During first hovers a drone is held by two lines from its roof. Each hooks into an eye, which is your part: 80 a year.

The eye stands on the flat roof. Measured from its bolt hole, an M6 bolt comes up through the body and ends 12.8 mm above the roof's surface. A second hole of 3.25 mm lies 7 mm away, toward the middle of the roof; it is there to stop the eye from turning, with a 3 mm pin through the 2 mm roof.

The line has a snap hook of 12 mm stock, which must swing freely without touching the roof. It pulls with up to 500 N, upward or sideways in any direction. The eye lives outdoors and should be easy to see.

A sideways pull governs, since it bends the eye about its foot. I cut it from 12 mm 6061-T6 plate by laser, then tap and ream the foot in a jig.

The 20 mm bore passes the 12 mm hook with room to swing, and its lower edge is 33 mm above the roof. A ring 6 mm wide surrounds it. The stem is 12 mm wide and spreads to a 20 mm foot, which gives the bolt a base to pull against and makes room for the pin.

With the hook at the top of the bore, 500 N across the plate is 17.5 N m where the stem begins to spread: about 60 MPa, far below the alloy's yield. The bolt is worked harder, since across the plate the foot is only 12 mm deep: the eye tips on its edge, and 500 N × 53 mm over 6 mm pulls the bolt with 4.4 kN. That is about half of the 9 kN at which a stainless M6 bolt of A2-70 yields. The M6 thread is 15 mm deep for the bolt's 12.8 mm. The pin's hole is 6 mm deep and grips it. Tumbling rounds the edges, and red anodising makes the eye easy to find.

The part in build123d (millimetres):

```python
"""Tether eye. y runs up from the roof, and x from the bolt toward the middle of the roof; z runs through the plate, and the bolt's axis is at z = 6."""

from functools import cache
from build123d import *

PITCH = {3: 0.5, 4: 0.7, 5: 0.8, 6: 1.0, 8: 1.25}
PIN_PRESS = 0.02  # a reamed hole grips a dowel
ROOF_T = 2
EYE_T, EYE_D, EYE_BORE, EYE_STEM, EYE_Z = 12, 32, 20, 12, 43
EYE_FOOT = (20, 8)
EYE_FLARE = 18
EYE_THREAD = 15
EYE_PIN, EYE_PIN_AT = (3, 8), 7  # keeps the eye from turning
UP = (0, 0, 1)


def facing(x, y, z, way=UP):
    """A place whose own +z points along way."""
    return Location(Plane((x, y, z), z_dir=way))


def outline(points, plane=Plane.XY):
    with BuildSketch(plane) as sketch:
        Polygon(*points, align=None)
    return sketch.sketch


def section(points):
    """Half the section of a turned piece, as (radius, z)."""
    return outline(points, Plane.XZ)


def drilled_depth(d, thread):
    """Full diameter under a tapped hole: three pitches past the thread."""
    return thread + 3 * PITCH[d]


@cache
def tapped_hole(d, thread):
    """A blind tapped hole from z = 0 down, with the tap drill's point."""
    core, depth = (d - PITCH[d]) / 2, drilled_depth(d, thread)
    with BuildPart() as hole:
        revolve(section([(0, 0), (d / 2, 0), (d / 2, -thread), (core, -thread), (core, -depth), (0, -depth - 0.6 * core)]), Axis.Z)
    return hole.part


def tether_eye_face():
    (foot, rise), stem = EYE_FOOT, EYE_STEM / 2
    half = [(foot / 2, 0), (foot / 2, rise), (stem, EYE_FLARE), (stem, EYE_Z)]
    with BuildSketch() as face:
        Polygon(*half, *[(-x, y) for x, y in reversed(half)], align=None)
        with Locations((0, EYE_Z)):
            Circle(EYE_D / 2)
        fillet(face.vertices().filter_by(lambda v: 1 < v.Y < EYE_Z - 1), 8)
        with Locations((0, EYE_Z)):
            Circle(EYE_BORE / 2, mode=Mode.SUBTRACT)
    return face.sketch


EYE_SOLE = [facing(x, 0, EYE_T / 2, (0, -1, 0)) for x in (0, EYE_PIN_AT)]  # its bolt and its pin

with BuildPart() as eye:
    extrude(tether_eye_face(), EYE_T)
    with Locations(EYE_SOLE[0]):
        add(tapped_hole(6, EYE_THREAD), mode=Mode.SUBTRACT)
    with Locations(EYE_SOLE[1]):
        Hole((EYE_PIN[0] - PIN_PRESS) / 2, EYE_PIN[1] - ROOF_T)

result = eye.part
```
